- Holds a motor controller upright at the side of a rover's floor and takes the heat of its transistors.
- Datum: the floor's top, at the plate's outer face and mid-length.
- Controller: 124 mm long, 94 mm high, 170 g, on the inner side. Two transistor bars lie flat on the plate. Its M3 holes are 56 mm fore and aft of the middle, at heights 22 and 104 mm.
- Floor: M5 nuts 27 mm inboard, 76 mm fore and aft.
- Room: a hood panel 5 mm outboard, a circuit board 40 mm inboard, axle blocks 108 mm fore and aft, and a shelf 141 mm up.
- Bumps of 3 g, no rain, little air movement.
- Two a year, one for each side of the rover.

One sheet can be both bracket and cooler, so this is an angle with a single bend. Aluminium 5052-H32 bends without cracking and spreads the heat. It is 2 mm thick, with an inside radius of 2 mm.

The upright wall is 114 mm high and 170 mm long. It stands beyond the controller on every side and gives off heat from both faces. The foot is 37 mm wide and stops 3 mm short of the circuit board.

The M5 holes lie 76 mm from the middle, and the controller ends at 62 mm, so a key reaches the screws from above with the controller in place. All holes are cut by laser in the flat. The plate is symmetrical fore and aft, so turned round it serves the other side.

CAD program (CadQuery, mm):

```python
"""Heat plate. Carries a mainboard upright and spreads its heat; the origin is the outer corner of the bend."""

import cadquery as cq

CLEAR = {2.2: 2.6, 2.9: 3.2, 3: 3.4, 4: 4.5, 5: 5.5}  # clearance holes
BAR = 20
HALF = BAR / 2
CROSS_L = 292
LONG_X = (CROSS_L / 2 - BAR - HALF, CROSS_L / 2 - HALF)
PLY_X = 143
HEAT_T = 2
HEAT_FOOT = 37
HEAT_H = 114
HEAT_L = 170
HEAT_BOLT_Y = 76
DRIVER_Z, DRIVER_HOLES = 63, [(y, z) for y in (-56, 56) for z in (-41, 41)]

HEAT_BOLT_X = LONG_X[0] - PLY_X

t = HEAT_T
plate = (
    cq.Workplane("XZ")
    .moveTo(-HEAT_FOOT, 0)
    .lineTo(-2 * t, 0)
    .tangentArcPoint((0, 2 * t), relative=False)
    .lineTo(0, HEAT_H)
    .lineTo(-t, HEAT_H)
    .lineTo(-t, 2 * t)
    .tangentArcPoint((-2 * t, t), relative=False)
    .lineTo(-HEAT_FOOT, t)
    .close()
    .extrude(HEAT_L / 2, both=True)
)

bolt_holes = (
    cq.Workplane("XY")
    .pushPoints([(HEAT_BOLT_X, -HEAT_BOLT_Y), (HEAT_BOLT_X, HEAT_BOLT_Y)])
    .circle(CLEAR[5] / 2)
    .extrude(t)
)
driver_holes = (
    cq.Workplane("YZ", origin=(0, 0, DRIVER_Z))
    .pushPoints(DRIVER_HOLES)
    .circle(CLEAR[3] / 2)
    .extrude(-t)
)

result = plate.cut(bolt_holes).cut(driver_holes)
```
